The work tank of a die-sinking machine is filled from below. Between tank floor and fill hose lies the duct that carries the returning oil, and the fill oil must cross it in a passage of its own.

Depths are measured down from the underside of the tank floor.
- Above: a G1 check valve is screwed in through a 34 mm hole in the floor. Its thread enters by 13 mm.
- Below: a G1 hose elbow with a 10 mm stud and a 41 mm collar that seals on a flat face. The hose leaves it 26.5 mm below that face and must run at a depth of 201 mm, level with its cable chain.
- The duct's floor, at 141 to 144 mm, must be oil-tight around the passage.
- A fixed gutter's wall passes 32 mm behind the axis.
- Mineral oil, 100 l/min at 1.5 bar.
- 50 pieces a year.

The hose's level sets the length: 201 less the elbow's 26.5 leaves 174.5 mm. The hose then enters its chain straight, without a second bend.

I turn the part from thick-walled S235 tube, which can be welded to both the tank floor and the duct's floor. One tube through the duct keeps fill oil and return oil apart.

The outside is 44 mm. This supports the elbow's 41 mm collar all round, leaves 5.4 mm of wall outside the G1 threads, and passes the gutter with 10 mm to spare.

Each end is threaded 20 mm deep, enough for the valve's 13 and the elbow's 10. The core hole goes on to 28 mm so that the tap can run out. Between them the bore is 28 mm: 1.67 l/s through 616 mm² flows at 2.7 m/s.

CAD program (build123d, mm):

```python
"""Fill socket, about its axis. z runs up from the shop floor; the underside of the tank floor, from which the brief measures down, is at z = 727."""

from build123d import *

GUIDE_35 = dict(w=34, h=29, length=1240, block_w=100, block_l=112, top=48, clear=7.5, across=82, along=62, d=10)
CHAINS = {"X": dict(w=90, h=50, r=125, pitch=56, fixed=170, moving=190, foot=95, teeth=(5, 15), comb=18),
          "Y": dict(w=82, h=35, r=150, pitch=46, fixed=360, moving=150, foot=-83, teeth=(5, 13.5), comb=9),
          "Z": dict(w=50, h=26, r=100, pitch=36, fixed=340, moving=240, foot=45, teeth=(4, 8.5), comb=6)}
BED_TOP = 470
SADDLE_Z = (BED_TOP + GUIDE_35["top"], 727)
BALANCE_AT = (125, 620)
G_EIGHTH, G_QUARTER, G_HALF, G_ONE = (9.73, 0.907), (13.16, 1.337), (20.96, 1.814), (33.25, 2.309)  # ISO 228: diameter, pitch
RISER_BORE, RISER_THREAD, RISER_RUN_OUT = 28, 20, 28
SOCKET_D = 44
MAIN_HOSE = 33
X, Y, Z = Vector(1, 0, 0), Vector(0, 1, 0), Vector(0, 0, 1)
CUT = Mode.SUBTRACT
SIDES = (-1, 1)
CORE = {3: 2.5, 4: 3.3, 5: 4.2, 6: 5, 8: 6.8, 10: 8.5, 12: 10.2, 16: 14, 24: 21, G_EIGHTH[0]: 8.8, G_QUARTER[0]: 11.8, G_HALF[0]: 19, G_ONE[0]: 30.75}


def extent(span):
    return span[1] - span[0]


def inset(span, by):
    return span[0] + by, span[1] - by


def facing(at, way, x_dir=None):
    """The place at a point with its z along way."""
    return Plane(at, x_dir=x_dir or (Y if abs(way.X) > 0.5 else X), z_dir=way).location


def rounds(d, starts, way, length, mode=Mode.ADD):
    with Locations([facing(at, way) for at in starts]):
        Cylinder(d / 2, length, align=(Align.CENTER, Align.CENTER, Align.MIN), mode=mode)


def disc(d, z, mode=Mode.ADD):
    rounds(d, [(0, 0, z[0])], Z, extent(z), mode)


def outline(plane, corners):
    with BuildSketch(plane) as sketch:
        Polygon(*[c[:2] for c in corners], align=None)
        for u, v, r in (c for c in corners if len(c) > 2 and c[2]):
            fillet(sketch.vertices().sort_by_distance((u, v, 0))[0], r)
    return sketch.sketch


def turned(corners, mode=Mode.ADD):
    """An outline of (diameter, z), revolved about z."""
    revolve(outline(Plane.XZ, [(c[0] / 2, *c[1:]) for c in corners]), Axis.Z, mode=mode)


def branch_height(hose):
    """How far from its port a hose leaves an elbow or a tee."""
    return hose / 2 + 10


CHAIN_PLACES = {"X": facing((-345, 748, 276), Z, -X), "Y": facing((-238, 1290, 1600), Z, Y), "Z": facing((-BALANCE_AT[0], 495, 2380), X, -Z)}
RISER_Z = (CHAIN_PLACES["X"].position.Z + 2 * CHAINS["X"]["r"] + branch_height(MAIN_HOSE), SADDLE_Z[1])
RISER_ENDS = [facing(Z * z, Z * s) for z, s in zip(RISER_Z, SIDES)]


def pipe_ports(size, places, depth):
    """ISO 228 ports, each into the face at its place."""
    with Locations(places):
        disc(size[0], (-depth, 0), CUT)


def fill_socket_section():
    (low, top), (lower, upper), d = RISER_Z, inset(RISER_Z, RISER_RUN_OUT), CORE[G_ONE[0]]
    return [(d, low), (SOCKET_D, low), (SOCKET_D, top), (d, top), (d, upper), (RISER_BORE, upper), (RISER_BORE, lower), (d, lower)]


with BuildPart() as p:
    turned(fill_socket_section())
    pipe_ports(G_ONE, RISER_ENDS, RISER_THREAD)

result = p.part
```
